- Top of a swivelling caster fork; it joins the swivel stem to the two cheeks that hold the wheel.
- Datum: the swivel axis, and the level of the cheeks' top edges; sizes in mm.
- Cheeks: 20 thick, 98 apart, top edges from 45 ahead of the axis to 60 behind it. They meet this part from below.
- Stem: a 39.8 spigot, 12 long, under a 54 shoulder 5 thick, from above. Two 7 mm ways for the brakes' leads run down through it, 13 to the left and right of the axis.
- The tyre, 180 in diameter, runs 8 below the datum level, its axle 55 behind the axis.
- The fixed bearing housing starts 23 above that level.
- Wheel load 12 kN.
- Two brakes, one on each cheek, hold the wheel with 160 N m each.
- Needed: 300 a year.

Between tyre and bearing housing there is room for a plate and little else, so the crown is flat: 15 mm S355, laser cut to 125 x 138 mm. With the stem's 5 mm shoulder on top it still clears the fixed housing by 3 mm.

Its sides lie flush with the cheeks' outer faces. Front and rear it stands 10 mm past them, which gives the fillet welds a ledge.

Each cheek pushes up with 6 kN, 59 mm from the axis. Taken in full on the section through the bore, 85 mm wide, that is 111 MPa. Fore and aft, the wheel's trail adds 12 kN x 55 mm = 0.66 kN m. The brakes add 3.6 kN at the floor, 196 mm under the middle of the plate, or 0.70 kN m. The cheeks, welded along 105 mm, stiffen the plate only at its sides; between them and the stem it is twisted by half the sum, 0.68 kN m on each side. Taken on the same 85 mm, that is 120 MPa of shear and, together with the bending, 236 MPa, against a yield point of 355 MPa.

The 40 mm seat is bored, and centres the stem within 0.1 mm. With 0.2 mm of play it can't square the stem; the shoulder does that, and is held down flat on the plate for welding. The spigot ends 3 mm short of the underside and leaves a recess for weld, clear of the tyre. The weld keeps to the recess's rim and doesn't fill it: the ways for the leads open 3.5 mm inside the rim. Such a 3 mm bead is too little alone: without counting on the shoulder's support, the 1.36 kN m fore and aft would load its 2.1 mm throat to 515 MPa. So the shoulder is welded to the plate as well, with a 4 mm fillet all round, which brings that down to about 160 MPa and stays 4 mm under the fixed housing.

The model, in OpenSCAD:

```openscad
// Caster crown.

$fn = 96;

CASTER_GAP = 98;
CROWN_T = 15;
CASTER_BEARING = [40, 80, 19.75, 18, 16];
SIDE_T = 20;

eps = 0.01;

module oblong(u0, u1, v0, v1, radius = 0) {
    offset(r = radius)
        offset(delta = -radius)
            translate([u0, v0])
                square([u1 - u0, v1 - v0]);
}

difference() {
    linear_extrude(CROWN_T)
        oblong(-55, 70, -CASTER_GAP / 2 - SIDE_T, CASTER_GAP / 2 + SIDE_T, 8);
    translate([0, 0, -eps])
        cylinder(h = CROWN_T + 2 * eps, d = CASTER_BEARING[0]);
}
```
